A servo motor's encoder and wiring sit in a round chamber at its rear, and this part closes it against water jets. Take the chamber's rim as zero, outward positive. The chamber is 96 mm across. The rim around it follows a 114.3 mm square with each corner notched to leave lobes 76.2 mm wide. Four M4 threads, 11 mm deep, lie at (±51, ±30) mm. The motor's shaft turns at 3,000 rpm and ends at −1 mm on the axis. Service staff open the chamber to reach the encoder, often after years, when the seal has stuck. There is no load beyond handling. The motor may extend at most 10 mm beyond the rim, and 1,500 are made a year.

The part is only 7 mm deep in all, so milling it from 6061-T6 plate avoids a die. The plate is 5 mm thick and follows the rim's outline.

A 95.9 mm spigot, 2 mm long, centres it in the chamber. Left solid, that spigot would reach −2 mm and hit the shaft, so an 88 mm pocket goes in to +2 mm. This leaves a 3 mm wall and 3 mm of clearance to the shaft's end.

The O-ring groove lies outside the spigot and inside the screws, so water that follows a screw thread stays outside the seal. The screws are countersunk and finish flush. Two notches at the seam, 9 mm long, 3 mm high and 1 mm deep, take a lever on opposite sides to free a stuck seal.

CAD program (build123d, mm):

```python
"""Rear cover."""

from build123d import *

EDGE = 0.5
ORING_SEAT_D = 105.3
ORING_GROOVE_W = 2.2
ORING_GROOVE_DEEP = 1.15
ORING_D = ORING_SEAT_D + ORING_GROOVE_W
BODY, LOBE, NOTCH_R, LOBE_R = 114.3, 76.2, 6.35, 1.5
COVER_T = 5
ROOM_D = 96
COVER_SCREWS = [(x, y) for x in (-51, 51) for y in (-30, 30)]
COVER_HOLE, COVER_SINK, COVER_SPIGOT, COVER_POCKET_D, COVER_WALL = 4.5, 9, 2, 88, 3
PRY_L, PRY_W, PRY_DEEP = 9, 3, 1  # a notch at the seam, on each side, to lever the cover off


def body_outline():
    """A square whose corners are notched."""
    with BuildSketch() as sketch:
        Rectangle(BODY, LOBE)
        Rectangle(LOBE, BODY)
        roots = sketch.vertices().filter_by(lambda v: abs(abs(v.X) - abs(v.Y)) < EDGE)
        tips = sketch.vertices() - roots
        fillet(roots, NOTCH_R)
        fillet([sketch.vertices().sort_by_distance(v)[0] for v in tips], LOBE_R)
    return sketch.sketch


def oring_groove(z):
    with BuildSketch(Plane.XY.offset(z)) as sketch:
        Circle((ORING_D + ORING_GROOVE_W) / 2)
        Circle((ORING_D - ORING_GROOVE_W) / 2, mode=Mode.SUBTRACT)
    return sketch.sketch


COVER_SPIGOT_D = ROOM_D - 0.1

with BuildPart() as cover:
    extrude(body_outline(), COVER_T)
    chamfer(cover.faces().sort_by(Axis.Z)[-1].edges(), EDGE)
    with BuildSketch():
        Circle(COVER_SPIGOT_D / 2)
    extrude(amount=-COVER_SPIGOT)
    chamfer(cover.faces().sort_by(Axis.Z)[0].edges(), EDGE)
    with BuildSketch(Plane.XY.offset(-COVER_SPIGOT)):
        Circle(COVER_POCKET_D / 2)
    extrude(amount=COVER_SPIGOT + COVER_T - COVER_WALL, mode=Mode.SUBTRACT)
    extrude(oring_groove(0), ORING_GROOVE_DEEP, mode=Mode.SUBTRACT)
    with BuildSketch():
        with PolarLocations(BODY / 2, 2):
            SlotOverall(PRY_L, 2 * PRY_DEEP, rotation=90)
    extrude(amount=PRY_W, mode=Mode.SUBTRACT)
    with Locations(*[(x, y, COVER_T) for x, y in COVER_SCREWS]):
        CounterSinkHole(COVER_HOLE / 2, COVER_SINK / 2, counter_sink_angle=90)

result = cover.part
```
